Each wheel of a four-wheel-steered cart turns about an upright kingpin. This block carries the kingpin's bearings and is bolted to the wheel's leg.

Datum: the kingpin's axis; z up from the wheel's axis, y outboard, x along the cart.

- Kingpin: 30 mm journal from z 69 to a shoulder at z 113, with a 37 mm washer under its end. Two sealed bearings, 30 × 55 × 13, with spacers between.
- Leg plate: inner face at y 33, with 9 mm holes at x ±42, z 82 and 102.
- A sheet cap holds the bearings down from above. The axle beam's underside is at z 124.
- Below, a motor barrel reaches z 58.
- Load: 1.1 kN of weight, and 4.5 kN fore and aft in a kerb strike, both at y 108.5 and wheel-axis height; in a skid, 0.77 kN sideways at the ground, 201 mm below.

800 a year; mud and water.

Bearing seat and bolting face must be true to each other, so the block is milled from S355 bar: 104 × 66 × 48 mm.

One 55 mm bore, 44 deep, takes both bearings and their spacers, so they line up. At its foot a 4 mm lip with a 49 mm opening stops the lower outer ring and lets the washer through. The cap closes the top with four M5 screws.

The four M8 threads are 18 mm deep. A side skid and the wheel's weight lever the leg off the block with 770 N × 293 mm + 1.1 kN × 75.5 mm = 310 N m, which pulls each lower bolt with about 4.6 kN. A kerb strike, 92 mm below, shears each bolt with up to 2.9 kN; an M8 bears both.

The outer cap screws sit at y 2, not near the leg, so that they miss the M8 holes. The block clears the motor barrel by 7 mm. The bore leaves 5.5 mm of wall towards the leg plate, which backs it.

The model, in OpenSCAD:

```openscad
// Kingpin block. x and y are the brief's; z is measured from the ground, 201 mm below the wheel's axis.

$fn = 96;
eps = 0.01;

PITCH = [[3, 0.5], [4, 0.7], [5, 0.8], [6, 1], [8, 1.25], [10, 1.5], [12, 1.75], [16, 1.5], [20, 1.5]];  // by thread size; M16 and M20 are fine threads
CAP_TAP = [5, 10];
BLOCK_TAP = [8, 18];
BLOCK_X = 52;
BLOCK_Y = 33;
BLOCK_LOW = 266;
BLOCK_FLOOR = 270;
BLOCK_TOP = 314;
BLOCK_BORE = 49;
PIN_BEARING = [30, 55, 13];  // 7006
BLOCK_BOLTS = [for (x = [-42, 42], z = [283, 303]) [x, z]];
CAP_SCREWS = [for (x = [-41, 41], y = [-22, 2]) [x, y]];

// A round piece from the [diameter, z] steps of its half section.
module turned(steps) {
    rotate_extrude()
        polygon([for (s = steps) [s[0] / 2, s[1]]]);
}

// Blind tapped holes below z = 0, drilled three pitches deeper.
module tap(places, size, depth) {
    pitch = lookup(size, PITCH);
    core = size - pitch;
    floor_z = -depth - 3 * pitch;
    for (p = places)
        translate(p)
            turned([[0, 1], [size, 1], [size, -depth], [core, -depth], [core, floor_z], [0, floor_z - 0.3 * core]]);
}

// The lead-in at the mouth of a bore.
function seat(bore, mouth, way) = [[bore, mouth + way * 0.5], [bore + 1, mouth]];

outside = PIN_BEARING[1];

difference() {
    translate([-BLOCK_X, -BLOCK_Y, BLOCK_LOW])
        cube([2 * BLOCK_X, 2 * BLOCK_Y, BLOCK_TOP - BLOCK_LOW]);

    turned(concat(
        [[0, BLOCK_LOW - eps], [BLOCK_BORE, BLOCK_LOW - eps], [BLOCK_BORE, BLOCK_FLOOR], [outside, BLOCK_FLOOR]],
        seat(outside, BLOCK_TOP, -1),
        [[outside + 1, BLOCK_TOP + eps], [0, BLOCK_TOP + eps]]
    ));

    translate([0, 0, BLOCK_TOP])
        tap(CAP_SCREWS, CAP_TAP[0], CAP_TAP[1]);

    translate([0, BLOCK_Y, 0])
        rotate([90, 0, 180])
            tap(BLOCK_BOLTS, BLOCK_TAP[0], BLOCK_TAP[1]);
}
```
